A rotary joint passes two separate vacuum lines onto a turning head. This is its still, outer half. Datum: the end face of the turning spindle, z away from it.

- The turning core is 44 mm in diameter. Its flange ends at z = 3 and an end cap begins at z = 70; the body must float between them.
- The core carries O-rings of 3 mm cord, in grooves 39.2 mm in diameter and 4 wide, at z = 12, 36 and 60. Air leaves it at z = 24 and 48.
- The body slides over the fitted O-rings, front end first.
- Two hose fittings G1/4, side by side in one direction.
- A fork keeps the body from turning: slot 13.5 mm wide, plate from 41.3 to 47.6 mm off the axis, open end at z = 28, lying 35 degrees clockwise from the hoses as one looks toward the spindle.
- -80 kPa, 1.3 rpm, damp air.
- 60 a year.

The danger is in assembly: each port breaks into the bore, and an O-ring pushed across that edge gets cut. So at z = 24 and 48 the bore is relieved 0.8 mm deep and 9 wide, with 20 degree ramps. The rings pass the ports without touching an edge, and end on plain bore. The front mouth has a lead-in too.

The bore is 44.1 mm, which squeezes the 3 mm cord by 0.55, or 18%. The body runs from z = 3.2 to 69.8 and so floats with 0.2 mm at each end.

Outside it is 76.2 mm, clear of the fork's plate. Under the flats for the hose fittings the wall is 14 mm, enough for 10 mm of G1/4 thread. An M8 thread at z = 17 takes a cap screw, whose 13 mm head sits in the fork.

I turn it from hollow bar of stainless 303: the seals rub on the bare bore, and damp air must not rust it.

CAD program (CadQuery, mm):

```python
"""Union body. Its two ports look along +x."""

import math
import cadquery as cq

G8 = 9.728
G4 = 13.157
TAP_DRILL = {4: 3.3, 6: 5, 8: 6.8, 10: 8.5, 12: 10.2, G8: 8.8, G4: 11.8}
ROTOR_L = 70
ROTOR_FLANGE = 3
CHANNEL_AT = (24, 48)
ROTOR_HOLE = 6
RECESS_W, RECESS_DEPTH, RECESS_RAMP = 9, 0.8, 20  # at each port of the union's bore, so that the O-rings slide in over no edge
UNION_D, UNION_BORE, UNION_PLAY = 76.2, 44.1, 0.2
UNION_PORT_ANGLE, UNION_PORT_FLAT, UNION_SCREW_AT = 235, 37, 17


def turned(points):
    """A round piece about the z axis, from half its section as (radius, height)."""
    return cq.Workplane("XZ").polyline(points).close().revolve(360, (0, 0, 0), (0, 1, 0))


def blind(d, depth):
    """Section of a drilled hole that starts at z = 0 and ends in a 140 degree point."""
    return [(d / 2, -depth), (0, -depth - d / 2 * math.tan(math.radians(20)))]


def drilled(d, depth, thread, thread_depth):
    """The room of a blind hole along -z, tapped at its mouth."""
    mouth = [(thread / 2, 0), (thread / 2, -thread_depth), (d / 2, -thread_depth)]
    return turned([(0, 0), *mouth, *blind(d, depth)])


def tapped_port(z, spot, thread):
    """The room of a spot face and its tapped hole, looking along +x at height z."""
    face = cq.Workplane("XY").circle(spot / 2).extrude(5)
    hole = drilled(TAP_DRILL[thread], UNION_TAP + 2, thread, UNION_TAP)
    return face.union(hole).rotate((0, 0, 0), (0, 1, 0), 90).translate((UNION_PORT_FLAT, 0, z))


UNION_FRONT, UNION_BACK = ROTOR_FLANGE + UNION_PLAY, ROTOR_L - UNION_PLAY
UNION_OUTSIDE = [(UNION_D / 2 - 1, UNION_FRONT), (UNION_D / 2, UNION_FRONT + 1), (UNION_D / 2, UNION_BACK - 1), (UNION_D / 2 - 1, UNION_BACK)]
UNION_INSIDE = [(UNION_BORE / 2, UNION_BACK), (UNION_BORE / 2, UNION_FRONT + 2), (UNION_BORE / 2 + 0.8, UNION_FRONT)]
RAMP_END = RECESS_W / 2 + RECESS_DEPTH / math.tan(math.radians(RECESS_RAMP))
UNION_RECESSES = [[(UNION_BORE / 2, z - RAMP_END), (UNION_BORE / 2 + RECESS_DEPTH, z - RECESS_W / 2), (UNION_BORE / 2 + RECESS_DEPTH, z + RECESS_W / 2), (UNION_BORE / 2, z + RAMP_END)] for z in CHANNEL_AT]
UNION_SCREW_ANGLE, UNION_TAP, UNION_SPOT = 270 - UNION_PORT_ANGLE, 10, 20

body = turned(UNION_OUTSIDE + UNION_INSIDE)
for recess in UNION_RECESSES:
    body = body.cut(turned(recess))
for z in CHANNEL_AT:
    body = body.cut(tapped_port(z, UNION_SPOT, G4))  # G1/4
    body = body.cut(cq.Workplane("YZ", origin=(UNION_PORT_FLAT, 0, z)).circle(ROTOR_HOLE / 2).extrude(-UNION_D / 3))
screw = tapped_port(UNION_SCREW_AT, UNION_SPOT - 6, 8)
body = body.cut(screw.rotate((0, 0, 0), (0, 0, 1), -UNION_SCREW_ANGLE))

result = body
```
